Design the member that runs front to back along each side of a welding positioner's base. Measure x forward from the tilt axis, y out from the machine's centreline and z up from the floor.

It lies on two pads, 210 mm square with their tops at z = 12: one from x = -800 to -590, one from 265 to 475, both at y = 375 to 585. A 20 mm side wall is welded on top of it at z = 72, y = 490 to 510, from x = -800 to 378. Two cross members, 60 high, butt against its inner face at y = 380, centred on x = -730 and -135.

With the load far forward, one front end takes 16 kN upward at its very tip. Welders step over that end. Plates will close both ends. Indoors, painted; 240 a year.

Pads and wall leave exactly 60 mm of height, and the leg needs a flat top for the wall and two edges to stand on. A 140 x 60 channel, laid back up, gives both straight from stock. The rolled size is UPN 140, with a 7 mm back and tapered flanges averaging 10 mm; it is drawn with 8 mm walls throughout, which is slightly weaker at the flange tips. A closing plate set between the flanges must be cut to the rolled shape. At 240 a year, sawing is all the work it needs.

It runs from x = -800 to 466, just short of the pad's front edge. The wall stops at 378, so the last 88 mm is a cantilever: 16 kN x 88 mm = 1.4 kN m. The channel's section modulus at the flange tips is about 14,400 mm³, which gives 98 MPa, well under the 235 MPa yield of S235.

The front is mitred at 45 degrees. The flanges reach 466 at the pad and the back ends at 406, so whoever steps over it meets a slope and no square edge. The rear is sawn square.

CAD program (FreeCAD, mm):

```python
"""Leg, drawn upside down: its back, on z = 0, is the top at z = 72 in place, and y = 0 is its middle, 450 out from the centreline."""

import math
import FreeCAD as App
import Part
from FreeCAD import Vector

REAR = -800
CHANNEL_W, CHANNEL_H, CHANNEL_WALL = 140, 60, 8
LEG_TOE = 466
LEG_MITRE = 45


def channel(width, height, wall, start, end):
    """A length of channel along x, its back on z = 0 and its flanges up."""
    length = Part.makeBox(end - start, width, height, Vector(start, -width / 2, 0))
    inside = Part.makeBox(end - start + 2, width - 2 * wall, height, Vector(start - 1, -width / 2 + wall, wall))
    return length.cut(inside)


LEG_FRONT = LEG_TOE - CHANNEL_H * math.tan(math.radians(LEG_MITRE))

leg = channel(CHANNEL_W, CHANNEL_H, CHANNEL_WALL, REAR, LEG_TOE + 1)
waste = Part.makeBox(2 * CHANNEL_H, CHANNEL_W + 2, 3 * CHANNEL_H, Vector(0, -CHANNEL_W / 2 - 1, -CHANNEL_H))
waste.Placement = App.Placement(Vector(LEG_FRONT, 0, 0), App.Rotation(Vector(0, 1, 0), LEG_MITRE)) * waste.Placement
leg = leg.cut(waste)

result = leg
Part.show(result)
```
